A robot's backup battery hangs on the inside of a small lid, and the lid closes a hatch in a sheet-steel cover. Your part seals that lid to IP67, against coolant and oil mist.

All positions count from the hatch's centre. The hatch is 54 x 44 mm with 4 mm corner radii. The lid is flat, 86 x 60 mm with 6 mm corner radii. Two M4 screws, 35 mm to either side along the length, hold it to the cover. Their threads run right through the cover, and the screws go in with locking compound, which seals them. Two more M4 screws, 14 mm to either side, pass through the lid into the battery. The battery's top face measures 48 x 38 mm and lies flush with the cover's outside.

With all screws tight, the gap between lid and cover is 1.6 mm, and so is that between lid and battery. The battery weighs 110 g. It is changed every year or so. 1,500 a year.

The gasket has two leak paths to close: round the hatch, and through the lid along the battery's own screws. A ring would seal only the first. So the gasket is a full sheet with no opening, clamped by the cover at its border and by the battery in its middle.

A third path runs down the lid's two outer screws and through the cover's threads. The gasket has clearance holes there and can't close it; the locking compound does. So those two screws need fresh compound each time the battery is changed.

NBR suits the oil mist. The sheet is 2 mm thick and is squeezed to 1.6 mm, a fifth of its thickness.

The outline is the lid's, 86 x 60 mm with 6 mm corners, so it lines up by eye when the battery is changed. That leaves a sealing border 16 mm wide at the ends and 8 mm along the sides. Four Ø4.5 holes, at 14 and 35 mm to either side of the centre, pass the screws. A flat shape with four holes is one stroke of a steel-rule die.

The part in build123d (millimetres):

```python
"""Battery gasket, drawn where it sits in the robot: the hatch's centre, on the cover's outside, is at (-256, -245.6, 458).
The length runs along X and the width along Z; -Y points out of the cover, toward the lid."""

import math
from typing import NamedTuple
from build123d import *

X, Y, Z = Vector(1, 0, 0), Vector(0, 1, 0), Vector(0, 0, 1)
ORIGIN = Vector(0, 0, 0)
STOCK = 3  # on every machined face of a casting
LEAD = 1  # lead-in chamfer
PITCH = {3: 0.5, 4: 0.7, 5: 0.8, 6: 1, 8: 1.25, 10: 1.5, 12: 1.75, 16: 2, 24: 3, 25: 1.5, 13.157: 1.337, 20.955: 1.814}
TAP_DRILL = {3: 2.5, 4: 3.3, 5: 4.2, 6: 5, 8: 6.8, 10: 8.5, 12: 10.2, 16: 14, 24: 21, 25: 23.5, 13.157: 11.8, 20.955: 19}
CLEARANCE = {3: 3.4, 4: 4.5, 5: 5.5, 6: 6.6, 8: 9, 10: 11, 12: 13.5, 16: 17.5}
DRILL_POINT = 118


class Seat(NamedTuple):
    """Round milled faces: a ring or disc, from `above` over each point to `depth` under it."""
    name: str
    at: list
    out: Vector
    d: float
    depth: float = 0
    inner: float = 0
    above: float = STOCK + 1
    fit: str = ""  # "bore" or "spigot": finished to size, with a lead-in; "sized": the same without one; "groove": in a bore's wall


class Flat(NamedTuple):
    """An oblong milled face, with the cutter's radius in its corners."""
    name: str
    at: Vector
    out: Vector
    along: Vector
    length: float
    width: float
    cutter: float = 63
    above: float = STOCK + 1
    band: float = 0  # how far the face reaches in from its edge, if the middle is open


class Holes(NamedTuple):
    """Drilled, tapped or reamed holes; `depth` is that of the full size."""
    name: str
    at: list
    out: Vector
    d: float
    depth: float
    kind: str = "drill"
    through: bool = False

    @property
    def drill(self):
        return {"drill": self.d, "tap": TAP_DRILL.get(self.d), "ream": round(self.d - 0.3, 1)}[self.kind]

    @property
    def drilled(self):
        return self.depth + (0 if self.through else {"drill": 0, "tap": math.ceil(2.5 * PITCH.get(self.d, 0)), "ream": 2}[self.kind])


class Screws(NamedTuple):
    """A screwed joint: points on the joint face, the side of the heads, thread, length and clamped thickness."""
    at: list
    out: Vector
    d: int
    length: int
    grip: float

    @property
    def heads(self):
        return [p + self.out * self.grip for p in self.at]

    def tapped(self, name, through=0):
        depth = through or math.ceil(self.length - self.grip + 2 * PITCH[self.d])
        return Holes(name, self.at, self.out, self.d, depth, "tap", bool(through))

    def clear(self, name):
        return Holes(name, self.at, -self.out, CLEARANCE[self.d], self.grip + STOCK, through=True)

    def spot_faces(self, name, above, d=0):
        return Seat(name, self.heads, self.out, d or 2 * self.d, above=above)


def facing(at, out, x=None):
    """The plane through a point that looks along `out`."""
    return Plane(at, x_dir=x or (Y if abs(out.X) > 0.9 else (X - out * out.X).normalized()), z_dir=out)


def outline(corners, inset=0):
    """A polygon of anticlockwise corners (u, v) or (u, v, radius), with its sides moved in by `inset`."""
    points, bends = [Vector(*c[:2]) for c in corners], []
    for before, here, after, corner in zip(points[-1:] + points, points, points[1:] + points[:1], corners):
        a, b = (before - here).normalized(), (after - here).normalized()
        half, convex = math.radians(a.get_angle(b)) / 2, math.copysign(1, b.cross(a).Z)
        inward = (a + b).normalized()
        here = here + inward * (convex * inset / math.sin(half))
        r = max(corner[2] - convex * inset, 3 if inset else 0) if len(corner) > 2 else 0
        bends.append((here + a * (r / math.tan(half)), here + inward * (r / math.sin(half) - r), here + b * (r / math.tan(half)), r))
    edges = []
    for (start, mid, end, r), following in zip(bends, bends[1:] + bends[:1]):
        edges += [Edge.make_three_point_arc(start, mid, end)] if r else []
        edges += [Edge.make_line(end, following[0])] if (end - following[0]).length > 1e-6 else []
    return Face(Wire(edges))


def oblong(u0, u1, v0, v1, r=0):
    return [(u, v, r) if r else (u, v) for u, v in ((u0, v0), (u1, v0), (u1, v1), (u0, v1))]


def swung(corners, angle, about=(0, 0)):
    """Corners turned anticlockwise about the origin, then moved to `about`."""
    c, s = math.cos(math.radians(angle)), math.sin(math.radians(angle))
    return [(about[0] + u * c - v * s, about[1] + u * s + v * c, *rest) for u, v, *rest in corners]


def laid(face, axis, level):
    """An outline in (y, z), (x, z) or (x, y), set at a level along its axis."""
    return {"X": Plane.YZ.offset(level), "Y": Plane.XZ.offset(-level), "Z": Plane.XY.offset(level)}[axis].location * face


def pad(face, axis, start, end, draft=0, edge=0, mode=Mode.ADD):
    """Extrudes an outline from one level to another, with draft and a rounded far edge."""
    way = {"X": X, "Y": Y, "Z": Z}[axis] * (end - start)
    base = laid(face, axis, start)
    base = base if base.normal_at().dot(way) > 0 else -base
    block = Solid.extrude_taper(base, way, draft) if draft else Solid.extrude(base, way)
    if edge:
        block = block.fillet(edge, block.faces().sort_by(Axis(ORIGIN, way))[-1].edges())
    return add(block, mode=mode)


def revolved(profile, at=ORIGIN, out=Z):
    """A solid of revolution from a profile of (radius, height) or (radius, height, corner radius)."""
    return Solid.revolve(laid(outline(profile), "Y", 0), 360, Axis.Z).moved(facing(at, out).location)


def rod_of(d, start, end, bore=0):
    return oblong(bore / 2, d / 2, min(start, end), max(start, end))


def cutters(cut):
    """The solids that one machining feature takes away."""
    if isinstance(cut, Flat):
        face = outline(oblong(-cut.length / 2, cut.length / 2, -cut.width / 2, cut.width / 2, cut.cutter / 2))
        return [Solid.extrude(facing(cut.at, cut.out, cut.along).location * face, cut.out * cut.above)]
    r = cut.d / 2
    if isinstance(cut, Seat):
        r0 = cut.inner / 2
        wall = [(r, -LEAD), (r + LEAD, 0), (r + LEAD, cut.above)] if cut.fit == "bore" else [(r, cut.above)]
        core = [(r0 - LEAD, cut.above), (r0 - LEAD, 0), (r0, -LEAD)] if cut.fit == "spigot" else [(r0, cut.above)]
        profile = [(r0, -cut.depth), (r, -cut.depth), *wall, *core]
    elif cut.through:
        profile = rod_of(cut.d, -cut.depth, STOCK)
    else:
        small = cut.drill / 2
        step = [(small, -cut.depth)] if cut.kind != "drill" else []
        tip = cut.drilled + small / math.tan(math.radians(DRILL_POINT / 2))
        profile = [(0, -tip), *([(small, -cut.drilled)] if step else []), *step, (r, -cut.depth), (r, STOCK), (0, STOCK)]
    return [revolved(profile, p, cut.out) for p in cut.at]


def machine(cuts):
    """Takes the listed features out of the piece that is being built: faces first, then holes."""
    for cut in cuts:
        if not isinstance(cut, Holes):
            add(cutters(cut), mode=Mode.SUBTRACT)
    if holes := [solid for cut in cuts if isinstance(cut, Holes) for solid in cutters(cut)]:
        add(holes, mode=Mode.SUBTRACT)


BOARD_FACE = -240
COVER_SHEET, GASKET_SHEET, GASKET = 4, 2, 1.6  # a gasket is drawn as cut, in the gap that it is squeezed to


def punched(name, screws):
    return Holes(name, screws.heads, screws.out, CLEARANCE[screws.d], screws.grip + 0.5, through=True)


COVER_OUTSIDE = BOARD_FACE - GASKET - COVER_SHEET
BATTERY_AT = Vector(-256, COVER_OUTSIDE, 458)
LID_SHEET = 2
LID, BATTERY_HATCH = (swung(oblong(-u, u, -v, v, r), 0, (BATTERY_AT.X, BATTERY_AT.Z)) for u, v, r in ((43, 30, 6), (27, 22, 4)))
LID_SCREWS = Screws([BATTERY_AT + X * x for x in (-35, 35)], -Y, 4, 8, LID_SHEET + GASKET)
BATTERY_SCREWS = Screws([BATTERY_AT + X * x for x in (-14, 14)], -Y, 4, 10, LID_SHEET + GASKET)

with BuildPart() as gasket:
    pad(outline(LID), "Y", COVER_OUTSIDE, COVER_OUTSIDE - GASKET_SHEET)
    machine([punched("lid screws", LID_SCREWS), punched("battery screws", BATTERY_SCREWS)])

result = gasket.part
```
